- Job: close one end of a linear motor stage and hold its end stops. Sizes are in mm from the base's underside, end face and centreline.
- Base end: M5 threads at ±37.5 across, 21 up. The bed lies level with the underside.
- Two dampers M10 × 1, at ±7 across, 37 up, reach inward and unscrew from outside. Together they push outward with 26 J / 8 mm = 3.3 kN.
- A cover reaches 11.5 out: inner top 55 up, inner sides ±56.5, lower edges 43 up; M3 at ±40 across, 6 out.
- Each side, a sealing band from 25 up is clamped at ±62.5 by M3 screws 31 and 39 up, 6 out.
- A cap lies flat on the outside: M4 at ±47.5 across, 12 up. Its inside is ±59.5 wide up to 24.5, ±67 above.
- Cover and cap are earthed through the plate: a ribbed washer, 0.6 thick, under each M5 head bites through the anodising, and the cover's and cap's screws lead on.
- 360 a year.

The end stop sets the strength. The dampers push 37 mm up, the screws hold at 21 mm, and the plate tips about its lower edge at 1 mm. The screws therefore take 3.3 × 36 / 20 = 5.9 kN, or 3 kN each. On an M5's 14.2 mm² that is about 210 MPa.

The plate is milled from 6061-T6, 12 mm thick, and anodised with its threads masked, so that the cover's and cap's screws meet bare metal and keep both earthed. Between the screws it bends most at the damper holes, where 44 mm of its height is left: at most 3,000 × 30.5 / (44 × 12² / 6) = 87 MPa. The same thickness gives each damper 12 mm of thread.

The M5 heads sink 6 mm, so the cap can lie flat. The plate is 106 mm wide, which clears the cover's sides by 3.5 mm. Only two ears, 25 to 42.5 mm up, reach out to the bands, and they end 0.5 mm below the cover's edges. The lower edge stays 1 mm off the bed.

The part in OpenSCAD (millimetres):

```openscad
// End plate. Carries the dampers, the cover and the strips' ends inside the cap

$fn = 96;

CUTTER_R = 3.5;
BASE_W = 125;
SIDE = BASE_W / 2;
COVER_TOP = 58;
COVER_T = 3;
COVER_EDGE_Z = 43;
COVER_SCREW_Y = 40;
CAP_FOOT_Z = 1;
CAP_SCREW_Y = 47.5;
CAP_SCREW_Z = 12;
CAP_PLAY = 0.5;
END_PLATE_W = 106;
END_PLATE_T = 12;
EAR_TOP = COVER_EDGE_Z - CAP_PLAY;
END_SCREW_Y = 37.5;
END_SCREW_Z = 21;
END_SCREW_SEAT = 6;
DAMPER_D = 10;
DAMPER_Y = 7;
DAMPER_Z = 37;
STRIP_Z = [25, 53];
STRIP_SCREW_Z = [31, 39];
PITCH = 0.5;        // M3
CLEAR = 5.5;        // M5
COUNTERBORE = 10;   // M5
BOTH = [-1, 1];
eps = 0.01;

half = END_PLATE_W / 2;
top = COVER_TOP - COVER_T;
middle = END_PLATE_T / 2;

function symmetric(half) =
    concat(half, [for (i = [len(half) - 1 : -1 : 0]) [-half[i][0], half[i][1]]]);

module outline() {
    offset(r = -CUTTER_R) offset(delta = CUTTER_R)
        polygon(symmetric([
            [half, CAP_FOOT_Z], [half, STRIP_Z[0]],
            [SIDE, STRIP_Z[0]], [SIDE, EAR_TOP],
            [half, EAR_TOP], [half, top]
        ]));
}

// Places a tool on the plate's outer face, with its z along +x.
module on_face(y, z) {
    translate([END_PLATE_T, y, z]) rotate([0, 90, 0]) children();
}

module drill(d, depth) {
    translate([0, 0, -depth - eps]) cylinder(d = d, h = depth + 2 * eps);
}

// Blind threads, drilled three pitches deeper.
module tap(d, depth) {
    core = (d - PITCH) / 2;
    drilled = depth + 3 * PITCH;
    rotate_extrude()
        polygon([
            [0, eps], [d / 2, eps], [d / 2, -depth], [core, -depth],
            [core, -drilled], [0, -drilled - 0.6 * core]
        ]);
}

module counterbore(sink, depth) {
    translate([0, 0, -sink]) cylinder(d = COUNTERBORE, h = sink + eps);
    drill(CLEAR, depth);
}

difference() {
    rotate([90, 0, 90]) linear_extrude(END_PLATE_T) outline();

    for (s = BOTH) {
        on_face(s * END_SCREW_Y, END_SCREW_Z)
            counterbore(END_PLATE_T - END_SCREW_SEAT, END_PLATE_T);
        on_face(s * CAP_SCREW_Y, CAP_SCREW_Z) drill(4, END_PLATE_T);
        on_face(s * DAMPER_Y, DAMPER_Z) drill(DAMPER_D, END_PLATE_T);
        translate([middle, s * COVER_SCREW_Y, top]) tap(3, 6);
        for (z = STRIP_SCREW_Z)
            translate([middle, s * SIDE, z]) rotate([-90 * s, 0, 0]) tap(3, 7.5);
    }
}
```
